The front brush roller of a pool robot comes in two halves, and their inner ends need a common bearing point in the middle of the machine. Measure from the axle at the centre plane.

- Each half has a ball bearing, 8 × 16 × 5 mm, with its inner face 6.5 mm from the centre plane. Both run on one 8 mm stainless pin, 24 mm long.
- The halves' end faces, 42 mm across, also stand 6.5 mm from the centre plane and turn.
- The chassis has two bosses, 9 mm across, 23 mm ahead of the axle and behind it. Their flat ends are the seat, 28 mm above the axle, with pilots for 4.2 mm screws driven from below.
- The nose's face starts 27.5 mm ahead of the axle, just above seat height, and leans forward 1 in 6. The part also covers its middle, within 65 × 35 mm.
- Load: 100 N at the axle in any direction across it, from landing on an edge.
- 150 rpm, sand, chlorine.

It must be thin between the rollers yet stiff fore and aft, so the shape is a flat hanger with a wide foot. I injection mould it in acetal, parted down the centre plane, with one slide for the foot's seat and holes.

The hanger is 8 mm thick, which leaves 2.5 mm to each turning face. Pockets on both sides leave a 2.8 mm web inside a 2.3 mm rim. Below the foot, only the hub, 11 mm across, reaches out to 6.5 mm, where it meets the bearings' inner rings. Its 7.92 mm bore grips the pin. With its draft alone the hub would end 10.8 mm across, wider than the inner rings' 10.6 mm, and rub on what turns round them, so the last 0.5 mm at each end is stepped down to 10 mm across.

The neck is 17 mm wide, 19 mm above the axle. A fore-and-aft 100 N makes 1,900 N mm there, and with a modulus of about 275 mm³ that is 7 MPa.

The foot, 3 mm thick with two 4.6 mm holes, works harder. The load is worst forward and down, at about 40°: the rear screw, 46 mm behind the front one, takes 28/46 of the forward part and half of the downward part, 79 N in all. At 8.4 mm out from the hanger, that bends the foot to about 38 MPa; acetal yields at about 60 MPa. From the foot's front rises the nose plate, 2.5 mm thick in the middle and 1.5 mm at its sides, 56 mm wide and 26 mm high. It leans 1 in 5, so its gap to the face behind it grows from 0.9 mm at the foot to 1.6 mm at the top.

CAD program (FreeCAD, mm):

```python
"""Front support, drawn about the axle at the centre plane: x runs rearward, y up and z along the axle."""

import math
import FreeCAD as App
import Part
from FreeCAD import Vector

WALL = 3
DRAFT = 1
CLEAR = 4.6
SIDES = (1, -1)  # left, right; for the screws rear, front
ROLLER_X = (9, 126)
FOOT, FOOT_SCREWS = 28, 23  # the seat above the axle, and the screws ahead of the axle and behind it
SHAFT = 8


def lean(height, draft=DRAFT):
    return abs(height) * math.tan(math.radians(draft))


def peg(d, start, end, draft=DRAFT):
    """A round boss or hole, d across at start and narrowing toward end."""
    return Part.makeCone(d / 2, d / 2 - lean(end - start, draft), abs(end - start), Vector(0, 0, start), Vector(0, 0, end - start))


def rounded(corners, z=0, grow=0):
    """An outline through anticlockwise corners (x, y) or (x, y, radius), moved outward by grow."""
    edges, spots = [], [Vector(c[0], c[1], z) for c in corners]
    ends = []
    for k, corner in enumerate(corners):
        come = (spots[k] - spots[k - 1]).normalize()
        go = (spots[(k + 1) % len(spots)] - spots[k]).normalize()
        turn = math.atan2(come.cross(go).z, come.dot(go))
        out = Vector(come.y + go.y, -come.x - go.x, 0).normalize()
        spot = spots[k] + out * (grow / math.cos(turn / 2))
        radius = max(corner[2] + math.copysign(1, turn) * grow, 0.3) if corner[2:] and corner[2] else 0
        reach = radius * abs(math.tan(turn / 2))
        middle = spot - out * math.copysign(radius / math.cos(turn / 2) - radius, turn)
        ends.append((spot - come * reach, middle, spot + go * reach, radius))
    for before, (start, middle, end, radius) in zip(ends[-1:] + ends, ends):
        edges.append(Part.LineSegment(before[2], start).toShape())
        if radius:
            edges.append(Part.Arc(start, middle, end).toShape())
    return Part.Wire(edges)


def loft(low, high):
    """A ruled solid between two outlines, with true planes for its flat four-sided faces."""
    faces = []
    for side in Part.makeLoft([low, high], True, True).Faces:
        if len(side.Edges) == 4 and side.findPlane():
            points = [v.Point for v in side.OuterWire.OrderedVertexes]
            side = Part.Face(Part.makePolygon(points + points[:1]))
        faces.append(side)
    return Part.Solid(Part.Shell(faces))


def prism(corners, start, end, draft=DRAFT, grow=0):
    """An outline at start, drawn to end and narrowing by the draft."""
    clockwise = sum(a[0] * b[1] - a[1] * b[0] for a, b in zip(corners, corners[1:] + corners[:1])) < 0
    corners = corners[::-1] if clockwise else corners
    return loft(rounded(corners, start, grow), rounded(corners, end, grow - lean(end - start, draft)))


def support_holes():
    return [Part.makeCylinder(CLEAR / 2, 5, Vector(s * FOOT_SCREWS, FOOT - 4, 0), Vector(0, 1, 0)) for s in SIDES]


nose = True

twin = lambda corners, half: [prism(corners, 0, s * half) for s in SIDES]
reach, face = FOOT_SCREWS + 5.2, lambda out, y: (-28.2 - out - 0.2 * (y - FOOT), y)
outline = [(-17, FOOT - 1), (-6, 18, 3), (-18.5, 12, 11), (-18.5, -18.5, 18), (18.5, -18.5, 18), (18.5, 12, 11), (6, 18, 3), (17, FOOT - 1)]

solids = twin(outline, 4)
for s in SIDES:
    low, high = [
        rounded([(-reach + d, FOOT - WALL + d), (reach - d, FOOT - WALL + d), (reach - d - 2, FOOT), (-reach + d, FOOT)], z)
        for d, z in ((0, 0), (lean(6), s * 6))
    ]
    solids.append(loft(low, high))
if nose:
    plate = twin([face(0, FOOT + 1), face(2.5, FOOT + 1), face(2.5, FOOT + 28), face(0, FOOT + 28)], 30)
    front = [(FOOT, -28), (FOOT + 6, -28), (FOOT + 26, -17), (FOOT + 26.3, 0), (FOOT + 26, 17), (FOOT + 6, 28), (FOOT, 28)]
    front = Part.Face(Part.makePolygon([Vector(-60, y, z) for y, z in front + front[:1]])).extrude(Vector(60, 0, 0))
    solids += [half.common(front) for half in plate]
    solids += twin([(-reach + 1, FOOT - WALL), (-reach + 1, FOOT - 0.2), face(0.6, FOOT - 0.2), face(0.6, FOOT + 10), face(4.2, FOOT + 10), (*face(4.2, FOOT - WALL), 2)], ROLLER_X[0] - 0.5)
part = solids[0].multiFuse(solids[1:]).removeSplitter()

for s in SIDES:
    part = part.cut(prism(outline, s * 1.4, s * 5, draft=-DRAFT, grow=-2.3).cut(peg(14, s, s * 6)))

hubs = [peg(11, 0, s * (ROLLER_X[0] - 3)) for s in SIDES]
hubs += [peg(10, s * (ROLLER_X[0] - 2.5), 0, draft=-DRAFT) for s in SIDES]  # the hub's ends, which touch only the bearings' inner rings
part = part.multiFuse(hubs).removeSplitter()

for hole in [Part.makeCylinder((SHAFT - 0.08) / 2, 20, Vector(0, 0, -10)), *support_holes()]:
    part = part.cut(hole)

result = part.removeSplitter()
Part.show(result)
```
